A ceramic fuse body needs a carrier for its rating, read from above while the fuse sits in its holder. The electrician must still be able to read it when the fuse is replaced years later.

The body's top is 45 mm long and 29.5 mm wide. Measured from the centre of that face, it is flat to ±9.75 mm across, where 5 mm edge radii begin, and to ±22.1 mm along, where a 0.4 mm chamfer begins. The surface is fired steatite, clean and dry. Metal end plates rise just beyond both ends.

Allow for 100 °C at full load, in indoor cabinets. Nothing rubs on it except fingers. The text is being set separately. Quantity: 200,000 a year.

Paper would brown and lift in years of warmth, so I choose self-adhesive polyester film, 0.1 mm thick, cut on a steel-rule die.

Film that runs over a curved edge tends to peel, so it must stay on the flat. The flat is 19.5 x 44.2 mm. At 18 x 38 mm the label keeps 0.75 mm clear of the edge radii on each side and 3.1 mm clear of the chamfers at the ends, which also allows for placing it slightly askew. The corners have a 2 mm radius, because a sharp corner is the first place to lift under a finger.

CAD program (CadQuery, mm):

```python
"""Label."""

import cadquery as cq

LABEL_L, LABEL_W, LABEL_R, LABEL_T = 38, 18, 2, 0.1

label = (
    cq.Workplane("XY")
    .rect(LABEL_L, LABEL_W)
    .extrude(LABEL_T)
    .edges("|Z")
    .fillet(LABEL_R)
)

result = label
```
